At the rear of a 200 V servo stator, one part insulates the iron's end, guides the coils and carries their terminals. Heights are from the iron, angles from the first tooth.
- Iron: bore 21, twelve teeth 2.5 wide, slots from 11.2 to 15.45 along the tooth; 1.0 peg holes at 16.25 radius, at 0°, 150°, 210°.
- Coil heads reach 2.75.
- Paper liners, 0.13 thick, line the slots and their 1.4 mouths; they fold over this part's floor and cover the teeth's edges.
- Twelve pins, 0.5 × 3.4, start at 0.8 on 16.25 radius, alternately 5° to either side of the teeth. Three turns of 0.24 wire go round each, below the board.
- Ring board: 34.6 outside, 0.8 thick, underside at 2.9. Notches 2.2 wide at 105°, 225° and 285°, floors at 16.2 radius, must centre it.
- A paper sleeve, 34.6 inside and 0.13 thick, slides over both, and a housing of 35 bore goes over that. The sleeve's slot, 13° wide at 165° and 2.6 high, must set its angle.
- About 100 °C, flame-retardant.
- 30,000 a year.

Twelve pins must stand exactly where the board's holes are, so the part is moulded round them, in flame-rated PBT with 30 % glass.

A 0.8 mm floor covers each tooth; lips at the bore and a 34.6 mm rim, both 2.9 mm high, hold the coils and carry the board. Round each pin the rim is cut 1.1 mm deep. Three full turns of wire climb 0.72 mm and, with the wire's own 0.24 mm, take 0.96 mm; in a cut 0.9 mm deep they would stand 0.06 mm proud and lift the board. Each pin is still held over 1.0 mm.

Three keys rise through the board's notches to its upper face. They are unevenly spaced, so the board fits one way only.

A 12° rib, 0.13 mm thick and 2.5 mm high, enters the sleeve's slot, and a 0.3 mm chamfer leads the sleeve on. The gate sits on a flat 0.5 mm deep, midway between two pins, where its stub cannot touch the sleeve. Three pegs enter the iron.

The part in CadQuery (millimetres):

```python
"""Terminal insulator. The rear insulator, moulded round a terminal pin behind each tooth, with three keys that centre the star board"""

import math
import cadquery as cq

DRAFT = 1.5
LEAD_IN = 0.3
GATE_ROOM = 0.5  # a moulding's gated face stands back so far, as room for the vestige
SLOTS = 12
STATOR_BORE = 21
TOOTH_STEP = 360 / SLOTS
HALF_STEP = TOOTH_STEP / 2
TOOTH_W, SLOT_OPENING, SLOT_CORNER_R = 2.5, 1.4, 0.2
SLOT_IN, SLOT_OUT = 11.2, 15.45  # along the tooth
PEG_CIRCLE_R = 16.25
PEG_D = 0.85
PEG_L = 1.3
PEG_TEETH = (0, 5, 7)
LINER_T = 0.13
LINER_PLAY = 0.02
INSULATOR_T = 0.8
INSULATOR_H = 2.9
INSULATOR_PLAY = 0.05
LIP_OUT = STATOR_BORE / 2 + INSULATOR_PLAY + INSULATOR_T + LINER_PLAY
TERMINAL_R = 16.25
TERMINAL_D = 0.5
TERMINAL_FOOT = 0.8
TERMINAL_SKEW = 5
TERMINAL_ANGLES = [k * TOOTH_STEP + TERMINAL_SKEW * (-1) ** k for k in range(SLOTS)]
WRAP_W, WRAP_H = 1.6, 1.1  # room round each terminal pin for three full turns of the wire, which stand 0.96 high
STAR_OD = 34.6
STAR_T = 0.8
STAR_KEY_W, STAR_KEY_R, STAR_KEY_ANGLES, KEY_PLAY = 2, 16.3, (105, 225, 285), 0.1  # the board fits one way only
SLEEVE_KEY_ANGLE = 165
SLEEVE_KEY_ARC = 12
SLEEVE_KEY_L = 2.5
GATE_FLAT_ANGLE = -HALF_STEP  # midway between two terminal pins


def polar(r, angle):
    return r * math.cos(math.radians(angle)), r * math.sin(math.radians(angle))


def lean(height, angle):
    return height * math.tan(math.radians(angle))


def turned(point, angle):
    cos, sin = polar(1, angle)
    return point[0] * cos - point[1] * sin, point[0] * sin + point[1] * cos


def about_axis(body, angle):
    return body.rotate((0, 0, 0), (0, 0, 1), angle)


def slot_side(inset=0):
    """One side of a stator slot about +X, from the bore through the mouth to the middle of its back"""
    mouth, flank, slant = SLOT_OPENING / 2 - inset, -TOOTH_W / 2 - inset, math.cos(math.radians(HALF_STEP))
    return [(STATOR_BORE / 2 - 1, mouth), ((SLOT_IN + inset) / slant - lean(mouth, HALF_STEP), mouth),
            turned((SLOT_IN + inset, flank), HALF_STEP), turned((SLOT_OUT - inset, flank), HALF_STEP), ((SLOT_OUT - inset) / slant, 0)]


def slot_prism(height, inset=0):
    side = slot_side(inset)
    return (
        cq.Workplane("XY")
        .polyline([(x, -y) for x, y in side[:-1]] + side[::-1])
        .close()
        .extrude(height)
        .edges("|Z")
        .filter(lambda e: abs(e.Center().y) > SLOT_OPENING)
        .fillet(SLOT_CORNER_R - inset)
    )


PEGS = [polar(PEG_CIRCLE_R, tooth * TOOTH_STEP) for tooth in PEG_TEETH]
TERMINALS = [polar(TERMINAL_R, angle) for angle in TERMINAL_ANGLES]


def toothed_ring(outside, height, setback=0):
    """The stator's section, with bore and slots larger by `setback`"""
    ring = cq.Workplane("XY").circle(outside / 2).circle(STATOR_BORE / 2 + setback).extrude(height)
    slot = slot_prism(height, -setback)
    for k in range(SLOTS):
        ring = ring.cut(about_axis(slot, HALF_STEP + k * TOOTH_STEP))
    return ring


def end_insulator(outside):
    """Covers one end of the stack; lips and a rim keep the coil heads"""
    slant = math.cos(math.radians(HALF_STEP))
    coil_room = (
        cq.Workplane("XY", origin=(0, 0, INSULATOR_T))
        .polygon(SLOTS, 2 * (SLOT_OUT + INSULATOR_PLAY) / slant)
        .polygon(SLOTS, 2 * LIP_OUT / slant)
        .extrude(INSULATOR_H)
    )
    pegs = cq.Workplane("XY").pushPoints(PEGS).circle(PEG_D / 2).extrude(-PEG_L, taper=DRAFT)
    return toothed_ring(outside, INSULATOR_H, INSULATOR_PLAY).cut(about_axis(coil_room, HALF_STEP)).union(pegs)


insulator = end_insulator(STAR_OD)

# lead-in and key for the star sleeve, and the gate's flat
insulator = insulator.faces(">Z").edges(cq.selectors.RadiusNthSelector(-1)).chamfer(LEAD_IN)
sleeve_key = (
    cq.Workplane("XZ")
    .moveTo(STAR_OD / 2, 0)
    .rect(LINER_T, SLEEVE_KEY_L, centered=False)
    .revolve(SLEEVE_KEY_ARC, (0, 0, 0), (0, 1, 0))
)
insulator = insulator.union(about_axis(sleeve_key, SLEEVE_KEY_ANGLE - SLEEVE_KEY_ARC / 2))
gate_flat = cq.Workplane("XY", origin=(STAR_OD / 2, 0, 0)).box(
    2 * GATE_ROOM, STAR_OD, INSULATOR_H, centered=(True, True, False)
)
insulator = insulator.cut(about_axis(gate_flat, GATE_FLAT_ANGLE))

# the terminal pins and the board's keys
wrap_room = cq.Workplane("XY", origin=(TERMINAL_R, 0, INSULATOR_H)).rect(2 * WRAP_W, WRAP_W).extrude(-WRAP_H)
for angle in TERMINAL_ANGLES:
    insulator = insulator.cut(about_axis(wrap_room, angle))
pins = (
    cq.Workplane("XY", origin=(0, 0, TERMINAL_FOOT))
    .pushPoints(TERMINALS)
    .circle(TERMINAL_D / 2)
    .extrude(INSULATOR_H)
)
insulator = insulator.cut(pins)
star_key = (
    cq.Workplane("XY", origin=(STAR_KEY_R + (INSULATOR_T + KEY_PLAY) / 2, 0, INSULATOR_H - LEAD_IN))
    .rect(INSULATOR_T + KEY_PLAY, STAR_KEY_W)
    .extrude(LEAD_IN + STAR_T)
    .edges("|Z")
    .fillet(0.4)
    .faces(">Z")
    .edges()
    .chamfer(2 * KEY_PLAY)
)
for angle in STAR_KEY_ANGLES:
    insulator = insulator.union(about_axis(star_key, angle))

result = insulator
```
